- Fixes the left wing to the outside of a glider's pressure hull, without a screw in the hull.
- Hull: 220 mm in diameter. Radii are from its axis, lengths from the rail's front end.
- Wing: flat 3 mm sheet pointing straight out, its edge at 118.5 mm radius. Five 4.5 mm holes at 123.5 mm, at lengths 152, 191, 230, 269 and 308 mm.
- Two sleeved steel bands, 9 x 1.8 mm, run round the hull and through the rail at 100 and 260 mm, at 114 mm radius. Each is drawn to 1000 N; 600 N is left at depth.
- Two keys on the hull, 30 mm along it, 8 mm wide and 3 mm high, at 30 and 307 mm.
- Water at 1 m/s across the wing tips the rail with 6.8 N m.
- In sea water; 20 a year.

Only band tension keeps the rail from tipping, so the width of its foot matters most. Each band leaves both edges of a 20 mm foot at about 20°. At depth that gives 2 x 2 x 600 N x sin 20° x 10 mm = 8.2 N m against 6.8. A 15 mm foot would give about 6.

The foot is hollowed to the hull's 110 mm radius and blends into a rail 12 mm high, out to 129 mm. A slit 3.04 mm wide grips the sheet between two lips. As 3 mm sheet can be 0.1 mm thicker, the slit is milled 0.04 mm wider than the wing's root measures. M4 countersunk screws go through the upper lip into threads in the lower one and end flush. There are eight such holes, 39 mm apart; the wing uses five.

The bands pass through slots 13 x 3 mm, and a third slot lies midway. Two pockets, 0.3 mm larger than the keys, stop the rail from creeping along the hull.

At 337 mm long it is milled from 6061 bar in three set-ups, anodised 0.02 mm thick, then painted with the slit masked, since paint would close it. The anodising guards the unpainted slit from sea water and narrows it by only about 0.02 mm.

The part in FreeCAD (millimetres):

```python
"""Port rail."""

import math

import FreeCAD as App
import Part
from FreeCAD import Vector

R = 110
CLEAR = {3: 3.4, 4: 4.5, 5: 5.5, 6: 6.6, 10: 11}
SLIT = 3.04
SLIT_FOOT = 118
RAIL, RAIL_L, RAIL_OUT, RAIL_H, FOOT_OUT, FOOT_H, FOOT_BLEND, FOOT_END = 1345, 337, 129, 12, 113.4, 20, 2, 4
RAIL_HOLE_X, RAIL_HOLES = 123.5, [1380 + 39 * k for k in range(8)]
STRAPS = (1445, 1605)
STRAP_IN = 114
STRAP_SLOT = (13, 3)
STRAP_SLOTS = (STRAPS[0], sum(STRAPS) / 2, STRAPS[1])
RAIL_KEYS, RAIL_KEY_L, RAIL_KEY_W, RAIL_KEY_H, RAIL_KEY_PLAY = (1375, 1652), 30, 8, 3, 0.3  # bonded to the hull under each rail


def countersink(spot, d, into):
    """Seat for an ISO 10642 head in the face at spot; into is the way into the metal."""
    depth = 0.62 * d
    return Part.makeCone(1.12 * d, d / 2, depth, spot, into)


def block(x, y, z):
    """A box between the two values given for each axis."""
    return Part.makeBox(x[1] - x[0], y[1] - y[0], z[1] - z[0], Vector(x[0], y[0], z[0]))


def slot(centre, length, width, way):
    """A slot with round ends, long in Z, extruded from its centre by the vector way."""
    side = Vector(way).normalize().cross(Vector(0, 0, 1)) * (width / 2)
    up = Vector(0, 0, (length - width) / 2)
    end = Vector(0, 0, length / 2)
    a, b = centre - side - up, centre - side + up
    c, d = centre + side + up, centre + side - up
    wire = Part.Wire([
        Part.LineSegment(a, b).toShape(),
        Part.Arc(b, centre + end, c).toShape(),
        Part.LineSegment(c, d).toShape(),
        Part.Arc(d, centre - end, a).toShape(),
    ])
    return Part.Face(wire).extrude(way)


def make_profile():
    """The rail's section: a foot on the hull, blended into the rail."""
    foot_in = math.sqrt(R**2 - (FOOT_H / 2) ** 2)
    foot_y, rail_y = FOOT_H / 2, RAIL_H / 2
    blend_x, blend_y = FOOT_OUT + FOOT_BLEND, rail_y + FOOT_BLEND
    mid = FOOT_BLEND * math.sqrt(0.5)

    p1 = Vector(foot_in, -foot_y, 0)
    p2 = Vector(FOOT_OUT, -foot_y, 0)
    p3 = Vector(FOOT_OUT, -blend_y, 0)
    p4 = Vector(blend_x, -rail_y, 0)
    p5 = Vector(RAIL_OUT, -rail_y, 0)
    p6 = Vector(RAIL_OUT, rail_y, 0)
    p7 = Vector(blend_x, rail_y, 0)
    p8 = Vector(FOOT_OUT, blend_y, 0)
    p9 = Vector(FOOT_OUT, foot_y, 0)
    p10 = Vector(foot_in, foot_y, 0)
    return Part.Face(Part.Wire([
        Part.LineSegment(p1, p2).toShape(),
        Part.LineSegment(p2, p3).toShape(),
        Part.Arc(p3, Vector(blend_x - mid, -blend_y + mid, 0), p4).toShape(),
        Part.LineSegment(p4, p5).toShape(),
        Part.LineSegment(p5, p6).toShape(),
        Part.LineSegment(p6, p7).toShape(),
        Part.Arc(p7, Vector(blend_x - mid, blend_y - mid, 0), p8).toShape(),
        Part.LineSegment(p8, p9).toShape(),
        Part.LineSegment(p9, p10).toShape(),
        Part.Arc(p10, Vector(R, 0, 0), p1).toShape(),
    ]))


def make_starboard_rail():
    rail = make_profile().extrude(Vector(0, 0, RAIL_L))

    outline = block((0, RAIL_OUT), (-FOOT_H / 2, FOOT_H / 2), (0, RAIL_L))
    corners = [e for e in outline.Edges if abs(e.Length - RAIL_OUT) < 0.01]
    rail = rail.common(outline.makeFillet(FOOT_END, corners))

    rail = rail.cut(block((SLIT_FOOT, RAIL_OUT), (-SLIT / 2, SLIT / 2), (0, RAIL_L)))

    for z in STRAP_SLOTS:
        start = Vector(STRAP_IN + STRAP_SLOT[1] / 2, -RAIL_H, z - RAIL)
        rail = rail.cut(slot(start, *STRAP_SLOT, Vector(0, 2 * RAIL_H, 0)))

    out = Vector(0, 1, 0)
    for z in RAIL_HOLES:
        spot = Vector(RAIL_HOLE_X, 0, z - RAIL)
        rail = rail.cut(Part.makeCylinder(4 / 2, RAIL_H, spot - out * RAIL_H, out))
        rail = rail.cut(Part.makeCylinder(CLEAR[4] / 2, RAIL_H, spot, out))
        rail = rail.cut(countersink(spot + out * (RAIL_H / 2), 4, Vector(0, -1, 0)))

    for z in RAIL_KEYS:
        top = Vector(R + RAIL_KEY_H + RAIL_KEY_PLAY, 0, z - RAIL)
        rail = rail.cut(slot(top, RAIL_KEY_L + RAIL_KEY_PLAY, RAIL_KEY_W + RAIL_KEY_PLAY, Vector(-2 * RAIL_KEY_H, 0, 0)))
    return rail.removeSplitter()


starboard = make_starboard_rail()

result = starboard.mirror(Vector(0, 0, 0), Vector(1, 0, 0))
Part.show(result)
```
